An exoskeleton's thigh cuff has to slide along the thigh's slot profile and then be fixed, passing 358 N fore and aft from one to the other. Taking the cuff's flat pad as datum, the profile lies on it, 39.44 mm wide and 16 mm deep, with its 8 mm slot for M4 slot nuts facing away; the cuff is held by four M4 screws that come through the pad at ±31 mm across and ±21 mm along, and reach 8.5 mm beyond it. Springs 27.5 mm thick pass on both sides, with their axes 30.5 mm above the pad and, 29 mm below the clamp's middle, 33.4 mm from the centre line, moving outward above. Two are required a year.

The clamp is a hat over the profile, with an ear on each side for the cuff's screws. It is milled from 6061 plate.

The channel is 39.74 mm wide, which gives 0.3 mm of play across, and 16.3 mm deep, which gives as much in depth: in a channel of just 16 mm, a profile a tenth over size is pinched between pad and roof once the cuff's screws are tight, and the clamp won't slide. With the hat 19 mm high, that leaves 2.7 mm of roof. The channel's walls take the 358 N, and two M4 screws through the roof into slot nuts draw the profile against it and fix the height.

The springs decide the hat's size. At 48 mm wide and 19 mm high, its lower corners clear the coils by about 1 mm, and the side walls are still 4.1 mm thick.

The ears are 9 mm thick to hold the full 8.5 mm of screw, and make the clamp 76 × 58 mm. Between the threads each ear has a pocket, 12 × 32 mm and 6.5 mm deep, open to the cuff, which saves weight.

CAD program (build123d, mm):

```python
"""Thigh clamp."""

from build123d import *

CLEAR = {3: 3.4, 4: 4.5, 5: 5.5, 6: 6.6}
POCKET_R = 5.25  # corners for a 10 mm cutter
PROFILE_W = 40
PROFILE_T = 16
SKIM, LINK_PLAY = 0.5, 0.06
CHANNEL_W = PROFILE_W - SKIM
LINK_W = CHANNEL_W - LINK_PLAY
CLAMP_CHANNEL_W, CLAMP_W = LINK_W + 0.3, 48
PAD_W = 76
PAD_H = 58
EAR_T = 9
PAD_SCREWS = [(x, y) for x in (-31, 31) for y in (-21, 21)]
CLAMP_SCREWS = (-20, 20)
THIGH_CLAMP_WALL, THIGH_CLAMP_PLAY = 3, 0.3  # the play in depth comes off the roof, as the springs limit the height
EAR_POCKETS = ([(-30, 0), (30, 0)], 12, 32, 6.5)  # from the cuff's side: places, width, length, depth


def inboard(z):
    return Plane.XY.offset(z)


def outboard(z):
    """The face at Z = z that looks toward the cuff; Y is still up."""
    return Plane((0, 0, z), x_dir=(-1, 0, 0), z_dir=(0, 0, -1))


def column(heights):
    return [(0, y) for y in heights]


def chamfered(outline):
    points = []
    for k, (r, z, *size) in enumerate(outline):
        here = Vector(r, z)
        neighbours = [Vector(outline[i % len(outline)][:2]) for i in (k - 1, k + 1)]
        points += [here + (n - here).normalized() * size[0] for n in neighbours] if size else [here]
    return [(p.X, p.Y) for p in points]


def half_section(outline):
    return Face(Wire.make_polygon([(r, 0, z) for r, z in chamfered(outline)]))


def band(width, ys, radius=0):
    """A rectangle about X = 0 between two heights."""
    with BuildSketch(mode=Mode.PRIVATE) as sketch:
        with Locations((0, sum(ys) / 2)):
            Rectangle(width, abs(ys[1] - ys[0]))
        if radius:
            fillet(sketch.vertices(), radius)
    return sketch.sketch


def layer(sketch, z0, z1, mode=Mode.ADD):
    extrude(Pos(0, 0, z0) * sketch, amount=z1 - z0, dir=(0, 0, 1), mode=mode)


def bore(face, spots, outline):
    tool = Solid.revolve(half_section(outline), 360, Axis.Z)
    add([face.location * Pos(x, y) * tool for x, y in spots], mode=Mode.SUBTRACT)


def holes(face, spots, d, depth):
    bore(face, spots, [(0, 0), (d / 2, 0), (d / 2, -depth), (0, -depth)])


def pockets(face, spots, width, length, depth):
    """They save weight"""
    for x, y in spots:
        extrude(face * Pos(x, y) * band(width, (-length / 2, length / 2), POCKET_R), amount=-depth, mode=Mode.SUBTRACT)


link = PROFILE_T + THIGH_CLAMP_PLAY  # slides on the profile until the roof's screws are tightened
wall = THIGH_CLAMP_WALL - THIGH_CLAMP_PLAY
hole = CLEAR[4]

ends = (-PAD_H / 2, PAD_H / 2)
with BuildPart() as part:
    layer(band(PAD_W, ends, 2), 0, EAR_T)
    layer(band(CLAMP_W, ends), 0, link + wall)
    layer(band(CLAMP_CHANNEL_W, ends), 0, link, Mode.SUBTRACT)
    holes(inboard(EAR_T), PAD_SCREWS, 4, EAR_T)
    holes(inboard(link + wall), column(CLAMP_SCREWS), hole, wall)
    pockets(outboard(0), *EAR_POCKETS)

result = part.part
```
